Please design the left foot's toes for a life-size T-rex: three of them, spreading forward from the ankle. They are scenery only, because a steel column inside the ankle carries the figure.

Datum is the column's centre at heel level. The rock under the foot is level to 220 mm forward, slopes down to 440 mm forward, and runs on level 150 mm lower. That scoop is clear to 1,100 mm forward on the middle line, and 450 mm to either side at 800 mm forward. The ankle's hide is already in place when the toes go on. At heel level it is about 570 mm long and 550 mm wide, centred on the column. It leans 6.5° inward, and between 150 and 370 mm up its front falls back by 110 mm. The toes are glued to it and must close round it.

Each toe ends in a claw 76 mm across at its root and 170 mm long. Visitors see it from close by, in all weathers. We need 30 a year.

Three separate toes would leave two seams in the most visible place, so I mould all three as one foam piece. It is open below, with a wall of about 30 mm, and leaves its mould upward.

The middle toe reaches 910 mm forward. The outer two start 105 mm to each side and 70 mm further back, and turn out by 11°, so their tips end near 820 mm. With its claw the middle toe stays inside the 1,100 mm scoop.

Where they meet the ankle the toes rise about 550 mm above the scoop's floor and cover its foot. The ankle's own shape is cut out of them, and the rock's step and slope are cut out of the underside, so the piece slides on from the front and sits down without packing. A row of scutes, 10 mm high, runs along each toe.

The ankle is cut out 10 mm smaller all round than its hide's smooth outline. The hide's ring wrinkles lie up to about 7 mm deeper than that outline, and toes cut to it would gape there. At 10 mm the soft foam presses into the wrinkles, still by about 3 mm where they are deepest.

The model, in CadQuery:

```python
"""Left toes."""

import math
import cadquery as cq

PLINTH_H = 450
FOOT_Y = 760  # each foot from the middle
LEG_LEAN = 6.5  # the legs lean in toward the hips
WALL = 30  # moulded foam weighs as much as 80 of carved foam with its skin


def upright(*rows):
    """Rungs from rows of x, lowest z, highest z, half width, z of that width, fullness above and below."""
    return tuple((x, top, x, low, w, (top - mid) / (top - low), above, below) for x, low, top, w, mid, above, below in rows)


def limb(rows):
    """Rungs from rows of front x, z, back x, z, half width outside and inside."""
    return tuple((*r[:5], 0.5, 2.1, 2.1, r[-1]) for r in rows)


LEFT_LEG = ((-130, 4200, -420, 4200, 50, 50), (150, 4120, -740, 4100, 290, 100), (370, 3880, -1030, 3860, 430, 200), (530, 3500, -1180, 3500, 520, 250), (700, 3050, -1130, 3120, 570, 250),
            (850, 2600, -880, 2700, 530, 250), (940, 2130, -560, 2350, 440, 270), (830, 1820, -480, 2180, 390, 280), (420, 1520, -560, 2040, 360, 280), (-150, 1320, -760, 1850, 310, 265),
            (-700, 1170, -1120, 1640, 250, 235), (-1060, 1080, -1540, 1480, 235, 225), (-1150, 980, -1760, 1200, 235, 225), (-1140, 820, -1770, 850, 255, 250),
            (-1030, 600, -1700, 600, 290, 280), (-1030, 410, -1600, 410, 270, 270))
# muscles: reach, height, then the line in side view
LEFT_MUSCLES = ((330, 45, (150, 3500), (480, 2750), (600, 2150)), (200, -35, (-200, 3300), (100, 2600), (200, 2100)), (280, 40, (-750, 3300), (-400, 2650)), (240, 55, (-100, 1800), (-500, 1600)))
# rungs in side view: x, z of one edge; x, z of the other; half width; where the width lies, 0 to 1; fullness at each edge
TOE = upright((90, -120, 120, 600, 0, 2.6, 2.6), (200, -135, 135, 545, 0, 2.6, 2.6), (310, -135, 135, 400, 0, 2.6, 2.6), (430, -130, 130, 260, 0, 2.5, 2.5), (570, -120, 120, 180, 0, 2.4, 2.4),
              (790, -108, 108, 155, 0, 2.4, 2.4), (910, -65, 65, 100, 0, 2.4, 2.4))
TOE_PITCH = (24, 56, 0.7)  # size of a scale along and across, and its factor at the last row; each scale is flat
TOE_SCUTES = (12, 135, 10)  # how many, their width and height
TOE_SPREAD, TOE_ROOT = 11, (-70, 105)  # the outer toes turn out so far, and start here
FOOT_X = -1315
ROOT = 5  # the scutes are rooted so deep in the foam
ANKLE_SQUEEZE = 10  # the toes press so far into the ankle's hide, whose ring wrinkles are up to 7 deep
SCOOP_Z, SCOOP_RAMP = 300, (220, 440)  # the floor under the toes, and from x to x the slope down to it from the heel
LEFT = (0, 1, 0)
LEG_AT = cq.Location((0, FOOT_Y, PLINTH_H)) * cq.Location((0, 0, 0), (1, 0, 0), LEG_LEAN) * cq.Location((0, 0, -PLINTH_H))
FOOT_AT = cq.Location((FOOT_X, FOOT_Y, PLINTH_H))


def pairwise(items):
    return list(zip(items, items[1:]))


def running(steps):
    """The running total of the steps, from 0."""
    out = [0]
    for step in steps:
        out.append(out[-1] + step)
    return out


def passed(marks, s):
    """How many of the rising marks are not beyond s."""
    return sum(mark <= s for mark in marks)


def nearest(spots, p, count):
    return sorted(spots, key=lambda pair: math.dist(pair[0], p))[:count]


def smooth(rows, step):
    """Rows at even steps, on curves that pass through the given ones and never overshoot them. step(f) is the step at the fraction f of the way."""
    gaps = [max(math.dist(a[:2], b[:2]), math.dist(a[2:4], b[2:4]), math.dist((a[0], *a[4:5]), (b[0], *b[4:5]))) for a, b in pairwise(rows)]
    rates = [[(v - u) / h for u, v in zip(a, b)] for (a, b), h in zip(pairwise(rows), gaps)]
    slopes = [rates[0], *([2 * p * q / (p + q) if p * q > 0 else 0 for p, q in zip(a, b)] for a, b in pairwise(rates)), rates[-1]]
    marks, spots, out = running(gaps), [0], []
    while spots[-1] < marks[-1]:
        spots.append(spots[-1] + step(spots[-1] / marks[-1]))
    for s in [s * marks[-1] / spots[-1] for s in spots]:
        k = min(passed(marks, s), len(gaps)) - 1
        t, h = (s - marks[k]) / gaps[k], gaps[k]
        out.append(tuple(a + t * t * (3 - 2 * t) * (b - a) + t * (1 - t) * h * ((1 - t) * p - t * q) for a, b, p, q in zip(rows[k], rows[k + 1], slopes[k], slopes[k + 1])))
    return out


def arch(row, pitch=None, count=None):
    """Points at even steps over one rung, from edge to edge."""
    ax, az, bx, bz, w, mid, first, second = row[:8]
    fine = []
    for k in range(121):
        c, s = math.cos(k * math.pi / 120), math.sin(k * math.pi / 120) * (k < 120)
        n = first if c > 0 else second
        r = (abs(c) ** n + s**n) ** (-1 / n)
        f = mid - r * c * (mid if c > 0 else 1 - mid)
        fine.append((ax + (bx - ax) * f, w * r * s, az + (bz - az) * f))
    return divided(fine, count or max(round(sum(math.dist(a, b) for a, b in pairwise(fine)) / pitch), 6))


def divided(line, count):
    """The points that divide a line into equal steps."""
    run = running(math.dist(a, b) for a, b in pairwise(line))
    spots = [(passed(run, run[-1] * k / count) - 1, run[-1] * k / count) for k in range(1, count)]
    return [line[0], *(between(line[i], line[i + 1], (s - run[i]) / (run[i + 1] - run[i])) for i, s in spots), line[-1]]


def between(a, b, f):
    return tuple(u + (v - u) * f for u, v in zip(a, b))


def shifted(p, way, by):
    return tuple(u + v * by for u, v in zip(p, way))


def unit(v):
    size = math.hypot(*v) or 1
    return tuple(u / size for u in v)


def laced(net, short=False):
    """The triangles between neighbouring arches, as (arch, point) pairs. Their edges are kept short on request."""
    for k, (p, q) in enumerate(pairwise(net)):
        cost = lambda i, j: math.dist(p[i], q[j]) if short else 0
        lag = lambda i, j: abs(i / (len(p) - 1) - j / (len(q) - 1)) * len(p)
        i = j = 0
        while i < len(p) - 1 or j < len(q) - 1:
            if j == len(q) - 1 or i < len(p) - 1 and (max(lag(i + 1, j), 1.3), cost(i + 1, j), lag(i + 1, j)) < (max(lag(i, j + 1), 1.3), cost(i, j + 1), lag(i, j + 1) + 1e-6):
                yield (k, i), (k + 1, j), (k, i + 1)
                i += 1
            else:
                yield (k, i), (k + 1, j), (k + 1, j + 1)
                j += 1


def outward(net):
    """The way out of the body at each point of a net."""
    sums = [[(0, 0, 0)] * len(row) for row in net]
    for corners in laced(net):
        a, b, c = (net[k][i] for k, i in corners)
        u, v = shifted(b, a, -1), shifted(c, a, -1)
        for k, i in corners:
            sums[k][i] = shifted(sums[k][i], (u[1] * v[2] - u[2] * v[1], u[2] * v[0] - u[0] * v[2], u[0] * v[1] - u[1] * v[0]), 1)
    sign = math.copysign(1, sum(n[1] for row in sums for n in row))
    return [[unit((sign * x, sign * y * (0 < i < len(row) - 1), sign * z)) for i, (x, y, z) in enumerate(row)] for row in sums]


def stroke(line):
    points = smooth(line, lambda f: 50) if len(line) > 2 else line
    return pairwise(points), [f(p[k] for p in points) for k in (0, 1) for f in (min, max)]


def toward(line, x, z, reach):
    """The shortest way from x, z to a line in side view, or None beyond reach."""
    legs, (x0, x1, z0, z1) = stroke(line)
    best = None
    if x0 - reach < x < x1 + reach and z0 - reach < z < z1 + reach:
        for (ax, az), (bx, bz) in legs:
            f = min(max(((x - ax) * (bx - ax) + (z - az) * (bz - az)) / ((bx - ax) ** 2 + (bz - az) ** 2), 0), 1)
            way = ax + (bx - ax) * f - x, az + (bz - az) * f - z
            if math.hypot(*way) < reach:
                best, reach = way, math.hypot(*way)
    return best


def swelling(swells, p, n):
    """How far the muscles lift the hide at p. They blend into each other, and die out toward the middle plane."""
    lifts = [height * math.cos(math.pi / 2 * math.hypot(*way) / reach) ** 2 for reach, height, *line in swells if (way := toward(line, p[0], p[2], reach))]
    return (math.hypot(*(h for h in lifts if h > 0)) + sum(h for h in lifts if h < 0)) * math.sin(math.pi / 2 * min(max(n[1], 0) / 0.45, 1))


def carved(rows, pitch):
    along, across, last = pitch
    rows = smooth(rows, lambda f: along * (1 + (last - 1) * f))
    return [arch(row, across * last ** (k / len(rows))) for k, row in enumerate(rows)]


def hide_spots(net):
    """The points of a hide, each with the way out."""
    return [pair for row, ways in zip(net, outward(net)) for pair in zip(row, ways)]


def mean(points, weights=None):
    weights = weights or [1] * len(points)
    return tuple(math.sumprod(values, weights) / sum(weights) for values in zip(*points))


def landed(spots, p):
    """The place on the hide nearest to p, and the way out there."""
    points, ways = zip(*nearest(spots, p, 4))
    weights = [1 / (math.dist(q, p) ** 2 + 25) for q in points]
    n = unit(mean(ways, weights))
    return shifted(p, n, math.sumprod(shifted(mean(points, weights), p, -1), n)), n


def sunk(rows, depth, step):
    """The rows of a form, so far under its hide."""
    rows, out = smooth(rows, lambda f: step), []
    for k, (ax, az, bx, bz, w, *rest) in enumerate(rows):
        ux, uz = unit((bx - ax, bz - az))
        dax, daz, dbx, dbz, dw, *_ = shifted(rows[min(k + 1, len(rows) - 1)], rows[max(k - 1, 0)], -1)
        run_a, run_b = abs(dax * uz - daz * ux) + 1, abs(dbx * uz - dbz * ux) + 1
        a, b, c = (depth * min(math.hypot(1, s), 2) for s in ((dax * ux + daz * uz) / run_a, (dbx * ux + dbz * uz) / run_b, 2 * dw / (run_a + run_b)))
        if w - c > 6 and math.dist((ax, az), (bx, bz)) - a - b > 12:
            out.append((ax + ux * a, az + uz * a, bx - ux * b, bz - uz * b, w - c, *rest))
    return out


def under(rows, depth, step=90, count=16, past=(0, 0), swells=()):
    """A plain net so far under the hide. It follows the hollows, and runs on past the ends that are open."""
    net = [arch(row, count=count) for row in sunk(rows, depth, step)]
    net[1:-1] = [[shifted(p, (0, 1, 0), n[1] * swelling(swells, p, n)) for p, n in zip(row, ways)] for row, ways in zip(net, outward(net))][1:-1]
    for end, inner, by in ((0, 1, past[0]), (-1, -2, past[1])):
        way = unit(shifted(between(net[end][0], net[end][-1], 0.5), between(net[inner][0], net[inner][-1], 0.5), -1))
        net[end] = [shifted(p, way, by) for p in net[end]]
    return net


def facet(points):
    return cq.Face.makeFromWires(cq.Wire.makePolygon([cq.Vector(*p) for p in points], close=True))


def scales(net, short=False):
    """Flat faces between the points of a net. The shell sews them together."""
    return [facet([net[k][i] for k, i in corners]) for corners in laced(net, short)]


def enclosed(faces):
    return cq.Solid.makeSolid(cq.Shell.makeShell(faces))


def flipped(net):
    return [[(x, -y, z) for x, y, z in row] for row in net]


def half(net):
    """The solid between a net and its middle plane."""
    return enclosed([*scales(net, short=True), facet(net[0]), facet(net[-1]), facet([row[0] for row in net] + [row[-1] for row in net[::-1]])])


def whole(net, other=None):
    """The solid between a net and its mirror image, or another net with the same edges."""
    other = other or flipped(net)
    return enclosed([*scales(net), *scales(other), *(facet(net[k] + other[k][-2:0:-1]) for k in (0, -1))])


def ringed(rings):
    """The solid through closed rings. An end is a single point."""
    return enclosed(scales([ring + ring[:1] if len(ring) > 1 else ring for ring in rings]))


def scute(spots, outline, high, levels=((0.88, 0.55), (0.7, 0.9), (0.38, 1))):
    """A horny plate that is rooted in the hide and follows it, and leans toward the mould's pull. Each level is a share of its outline and of its height."""
    middle = mean(outline)
    spots = nearest(spots, middle, 150)
    top, out = landed(spots, middle)
    lean = shifted(unit(shifted(out, LEFT, 1.5 * out[1])), out, -1)
    rings = [[shifted(shifted(*landed(spots, between(middle, p, size)), lift * high), lean, max(lift, 0) * high) for p in outline] for size, lift in ((1.03, -ROOT / high), *levels)]
    return ringed([[shifted(mean(rings[0]), out, -2 * ROOT)], *rings, [shifted(top, shifted(out, lean, 1), high + 1)]])


def oval(middle, along, across, full):
    turns = [(math.cos(a), math.sin(a)) for a in (math.radians(15 + 30 * k) for k in range(12))]
    return [shifted(shifted(middle, along, c * r), across, s * r) for c, s in turns for r in [(abs(c) ** full + abs(s) ** full) ** (-1 / full)]]


def scute_row(spots, count, wide, high, *line):
    row = []
    for a, b in pairwise(divided([landed(spots, p)[0] for p in smooth(line, lambda f: 30)], count)):
        middle, n = landed(spots, between(a, b, 0.5))
        across = cq.Vector(*n).cross(cq.Vector(*b) - cq.Vector(*a)).normalized()
        along = across.cross(cq.Vector(*n)) * (0.48 * math.dist(a, b))
        row.append(scute(spots, oval(middle, along.toTuple(), (across * (wide / 2)).toTuple(), 6), high))
    return row


def leg_under(depth):
    """The whole leg, so far under its hide."""
    rows = limb(LEFT_LEG)
    outer = under(rows, depth, 110, 14, (0, 5), LEFT_MUSCLES)
    inner = [arch((*row[0][::2], *row[-1][::2], max(r[8] - depth, 8), *r[5:8]), count=14) for row, r in zip(outer, sunk(rows, depth, 110))]
    return whole(outer, flipped(inner))


TOES_AT = [
    cq.Location((abs(j) * TOE_ROOT[0], j * TOE_ROOT[1], SCOOP_Z - PLINTH_H))
    * cq.Location((0, 0, 0), (0, 0, 1), j * TOE_SPREAD)
    * cq.Location((0, 0, 0), (1, 0, 0), 90)
    for j in (-1, 0, 1)
]


def heel_seat():
    """The rock under the heel, and its slope down to the toes, from the foot's middle."""
    top, foot = SCOOP_RAMP
    return (
        cq.Workplane("XZ")
        .polyline([(-1000, 0), (-1000, 2 * (SCOOP_Z - PLINTH_H)), (2 * foot - top, 2 * (SCOOP_Z - PLINTH_H)), (top, 0)])
        .close()
        .extrude(1000, both=True)
        .val()
    )


def toe():
    net = carved(TOE, TOE_PITCH)
    crest = [(row[0], row[4], 0) for row in smooth(TOE, lambda f: 40)[1:-1]]
    return half(net).fuse(*scute_row(hide_spots(net), *TOE_SCUTES, *crest)).Solids()[0]


def toes():
    """Three toes, which fit round the ankle. The middle one reaches furthest forward."""
    one = toe()
    first, *others = [one.moved(at) for at in TOES_AT]
    return first.fuse(*others).Solids()[0]


room = whole(under(TOE, WALL, past=(5, -40)))
rooms = [room.moved(at) for at in TOES_AT]
ankle = leg_under(ANKLE_SQUEEZE).moved(FOOT_AT.inverse * LEG_AT)

# what is left of the toes, without the offcuts
parts = toes().cut(ankle, heel_seat(), *rooms).Solids()

result = cq.Workplane(obj=max(parts, key=lambda s: s.Volume()))
```
